An aluminium cartridge pocket must hang under a robot's deck without conducting heat to it. This part carries and insulates it.

From the pocket's centre and the deck's underside: the pocket is 95 x 105 with 8 mm corners, and reaches from 3 to 44 below the deck. A 40 x 40 x 4 Peltier module presses on its underside, centred, with leads leaving towards +x at y = 14. A liquid cooler clamps the module with two M3 screws at x = ±26 that run up into the pocket. A 2 mm temperature probe enters the +y side 40 below the deck. A second, identical unit sits 115 away towards -y; it has no module.

Pushing a cartridge in takes 25 N downward. The surroundings are damp and get wiped with alcohol. Number needed: 600 a year.

Aluminium touching aluminium would let the deck warm the cartridge, so the pocket rests in a plastic tub that is screwed to the deck. The tub is cast polyurethane, which conducts heat far less than metal, made in a silicone mould and painted.

Its inside is 95.4 x 105.4, leaving 0.2 a side for glue. The walls are 3.8 thick. Outside it is 113 along y, so the neighbouring unit clears it by 2 mm.

The pocket sits on a 3 mm floor, which takes the 25 N directly. A 40.4 square window in the floor locates the module. Being 4 thick, the module stands 1 proud, so the cooler presses on it and not on the plastic. A slot beside the window passes the leads, and a 6 mm hole passes the probe.

A 4 mm flange, 125 x 109, takes four M3 screws up into the deck.

The model, in FreeCAD:

```python
"""Pocket jacket. X and Y start at the pocket's centre; the deck's underside is at Z = 164."""

import FreeCAD as App
import Part
from FreeCAD import Vector

SIDES = (-1, 1)


def square(a, b):
    """The four corners of an a x b pattern."""
    return [(i * a / 2, j * b / 2) for i in SIDES for j in SIDES]


DECK_Z = 172
DECK_T = 8
UNDER = DECK_Z - DECK_T
POCKET, POCKET_FLOOR = (83, 93), 128
CHILLER_Z = POCKET_FLOOR - 8
PELTIER_T = 4
CLEARANCE = 3.4  # M3


def pad(w, h, start, end, r=0, at=(0, 0)):
    """A w x h block about a point, from start to end along Z, with its upright edges rounded."""
    box = Part.makeBox(w, h, end - start, Vector(at[0] - w / 2, at[1] - h / 2, start))
    if r:
        upright = [e for e in box.Edges if abs(e.Vertexes[0].Z - e.Vertexes[1].Z) > 0.01]
        box = box.makeFillet(r, upright)
    return box


def holes(points, start, length):
    """Clearance holes at the points, upwards from the screws' heads."""
    return [Part.makeCylinder(CLEARANCE / 2, length, Vector(x, y, start)) for x, y in points]


w, h = POCKET
body = pad(w + 20, h + 20, CHILLER_Z - 3, UNDER, 12)
flange = pad(w + 42, h + 16, UNDER - 4, UNDER, 5)
jacket = body.fuse(flange).removeSplitter()
jacket = jacket.cut(pad(w + 12.4, h + 12.4, CHILLER_Z, UNDER, 8))

# locates the Peltier module and passes its leads
seat = pad(40.4, 40.4, CHILLER_Z - 3, CHILLER_Z)
leads = pad(42, 10, CHILLER_Z - 3, CHILLER_Z, 2, (21, 14))
jacket = jacket.cut(seat.fuse(leads))

jacket = jacket.cut(Part.makeCylinder(3, h, Vector(0, 0, CHILLER_Z + 4), Vector(0, 1, 0)))

screws = holes(square(114, 98), UNDER - 4, 8)  # through the flange into the deck
screws += holes([(-26, 0), (26, 0)], CHILLER_Z - PELTIER_T - 4, 12)  # from the cooler into the pocket
for screw in screws:
    jacket = jacket.cut(screw)

result = jacket.removeSplitter()
Part.show(result)
```
